The wrist end of a robot's hollow upper link has to be closed against dust, while the wrist's hub comes up through the closure and turns. Dimensions are in mm from the wrist axis.

- Link: a rebate 1.5 deep, with a round end of 23.8 radius and parallel sides 47.6 apart.
- A separate cover closes the elbow end; the two meet 45 from the wrist axis.
- M2 threads in the link: 40 from the wrist axis toward the elbow, 20.5 to each side.
- Hub: 33.5 diameter. It must not touch.
- A sealing ring, 43.9 outside and 34.1 inside, is bonded underneath; the link's wall centres it.
- A strip, 34 long, 8 wide and 0.5 thick, is bonded underneath along the joint. Half its width reaches under the other cover and closes the joint against dust.
- The robot's hand sweeps 1 mm above the link's top.
- There is no load beyond handling. 150 a year.

With the hand passing 1 mm above, the cover and its screws must lie flush. A flat sheet of 5052-H32, 1.5 mm thick, fills the rebate exactly and is laser cut, so it needs no tool. It is anodised.

The outline stays 0.25 mm inside the rebate all round, and the joint with the other cover is also 0.25 mm. The sheet drops in without fitting work.

The hole for the hub is 35 mm, about 0.75 mm clear all round. It can be that wide because the bonded ring underneath makes the close gap. Round the hub, 6 mm of sheet remains to carry that ring.

Two M2 countersunk screws near the joint hold the cover. Their 4.5 mm sinks are about 1.1 mm deep, which leaves some straight hole in the sheet.

CAD program (CadQuery, mm):

```python
"""Wrist cover. The origin is on the elbow axis, at the cover's underside; the wrist axis is at x = 120."""

import cadquery as cq

LINK = 120  # between joints, both links
SEAM = 0.25  # round a flush cover
ELBOW_R = 25
COVER_T, COVER_RIM = 1.5, 1.2
PULLEY_STEP = 33.5
COVER_SPLIT = 75
SPLIT_SCREW_Y = 20.5
SPLIT_SCREW_PITCH = 10
WRIST_COVER_SCREWS = [(COVER_SPLIT + SPLIT_SCREW_PITCH / 2, side * SPLIT_SCREW_Y) for side in (1, -1)]
CLEARANCE = {2: 2.4, 2.5: 2.9, 3: 3.4, 4: 4.5, 5: 5.5}

size = 2
sink = round(2.24 * size + 0.04, 2)
radius = ELBOW_R - COVER_RIM - SEAM
split = COVER_SPLIT + SEAM / 2

result = (
    cq.Workplane("XY")
    .moveTo(split, -radius)
    .lineTo(LINK, -radius)
    .threePointArc((LINK + radius, 0), (LINK, radius))
    .lineTo(split, radius)
    .close()
    .moveTo(LINK, 0)
    .circle(PULLEY_STEP / 2 + 0.75)
    .extrude(COVER_T)
    .faces(">Z")
    .workplane(origin=(0, 0, 0))
    .pushPoints(WRIST_COVER_SCREWS)
    .cskHole(CLEARANCE[size], sink, 90)
)
```
